A 9,000 rpm rotor needs a lid disc that keeps a burst bottle's litre inside. Zero height is the ledge it rests on, from radius 139 to 148.5, inside a 297 mm bore.

A 4 mm sealing cord, 285 mm inside, presses on that bore. It needs 15 to 25% squeeze and must follow a bore that goes slightly oval.

A central screw pulls the disc down through a metal bush that is built in. The bush runs from z = -24 to -10, with a 60 mm flange below, a 30 mm waist and a 40 mm head. Bottle caps stand below the disc, up to z = 2.4 at radius 120 and z = -23 at radius 51. The handle turns above z = 40.

Loads: 100 kPa from inside, and about 20 kN upward from a loose litre. It is lifted by hand, wiped with ethanol and steamed at 121 °C. 800 a year.

Light, stiff and steam-proof: SMC in a carbon-fabric epoxy grade, compression moulded over the bush, whose waist locks it in.

The shape follows its neighbours. The flat of the web is 8 mm thick, with its underside 6 mm above the ledge, so the caps clear it by 3.6 mm. Towards the centre it dishes down to z = -23 to meet the bush, and thickens there to 12 mm, where the screw's pull enters. On the slope between, it thins to 6.4 mm near radius 53, where a strip bears only 64% of the bending that the flat can: (6.4 / 8)². Any strength sum must use that section. Wide blends of 20 to 50 mm keep the fibres from kinking.

The edge is 296.6 mm across, 0.2 mm a side inside its bore. It is turned after moulding, together with the groove, because a moulded groove would be an undercut. A step of 143 mm radius on top gives the lathe its grip.

The groove's bottom is 290.8 mm across. That leaves 3.1 mm for the 4 mm cord: 22% squeeze, or 0.9 mm to follow an oval bore. At 5.3 mm wide it gives the squeezed cord room.

CAD program (OpenSCAD, mm):

```openscad
// Lid.

$fn = 360;

SEAT_D = 297;
LEDGE_Z = 223;
LID_D = SEAT_D - 0.4;
LID_EDGE_R = 138.5;
LID_RECESS = 6;
LID_LEAD = 0.5;
LID_EDGE_H = 8.5;
LID_WALL = 8;
SPIGOT_R = 143;  // the spigot is the lathe's grip
DISH_R = 80;
DISH_FLOOR_R = 40;
DISH_DEEP = 23;
RIM_GROOVE_D = 290.8;
RIM_GROOVE_W = 5.3;
RIM_GROOVE_Z = LID_EDGE_H / 2;
BUSH_D = 60;
BUSH_FLANGE = 3;
BUSH_TOP_D = 40;
BUSH_WAIST_D = 30;
BUSH_H = 14;
BUSH_Z = LEDGE_Z - DISH_DEEP - 1;
eps = 0.01;

function unit(v) = v / norm(v);

// Points of the arc that rounds corner p between its neighbours a and b.
function arc(a, p, b, radius) =
    let (
        u = unit(a - p),
        v = unit(b - p),
        half = acos(u * v) / 2,
        centre = p + unit(u + v) * radius / sin(half),
        start = p + u * radius / tan(half) - centre,
        from = atan2(start[1], start[0]),
        turn = (180 - 2 * half) * sign(v[0] * u[1] - v[1] * u[0]),
        steps = max(4, ceil(abs(turn) * $fn / 360))
    )
    [for (i = [0:steps]) centre + radius * [cos(from + turn * i / steps), sin(from + turn * i / steps)]];

// Half of a section through the axis; a corner is [r, z] or [r, z, radius].
module section(corners) {
    n = len(corners);
    points = [for (c = corners) [c[0], c[1]]];
    polygon([
        for (i = [0:n - 1])
            each len(corners[i]) > 2
                ? arc(points[(i + n - 1) % n], points[i], points[(i + 1) % n], corners[i][2])
                : [points[i]]
    ]);
}

// Section of a ring groove in a shaft, z is the height of its middle.
module groove(d, width, z) {
    translate([d / 2, z - width / 2])
        square([5, width]);
}

BUSH_OUTSIDE = [
    [BUSH_D / 2 - 0.5, 0],
    [BUSH_D / 2, 0.5],
    [BUSH_D / 2, BUSH_FLANGE],
    [BUSH_WAIST_D / 2, BUSH_FLANGE],
    [BUSH_WAIST_D / 2, BUSH_H - BUSH_FLANGE],
    [BUSH_TOP_D / 2, BUSH_H - BUSH_FLANGE],
    [BUSH_TOP_D / 2, BUSH_H - 0.5],
    [BUSH_TOP_D / 2 - 0.5, BUSH_H]
];

// A dished web with a thick edge.
module lid_form() {
    r = LID_D / 2;
    top = LID_RECESS + LID_WALL;
    floor_z = -DISH_DEEP;
    section([
        [0, floor_z],
        [DISH_FLOOR_R, floor_z, 25],
        [DISH_R, LID_RECESS, 50],
        [LID_EDGE_R - 3, LID_RECESS, 3],
        [LID_EDGE_R, 0, 0.5],
        [r - LID_LEAD, 0],
        [r, LID_LEAD],
        [r, LID_EDGE_H],
        [SPIGOT_R + 0.1, LID_EDGE_H],
        [SPIGOT_R, top, 0.5],
        [DISH_R - 2, top, 50],
        [DISH_FLOOR_R + 6, floor_z + BUSH_H - 2, 20],
        [0, floor_z + BUSH_H - 2]
    ]);
}

module bush_room() {
    translate([0, BUSH_Z - LEDGE_Z])
        section([[-eps, 0], each BUSH_OUTSIDE, [-eps, BUSH_H]]);
}

module lid() {
    rotate_extrude()
        difference() {
            lid_form();
            groove(RIM_GROOVE_D, RIM_GROOVE_W, RIM_GROOVE_Z);  // O-ring groove
            bush_room();
        }
}

lid();
```
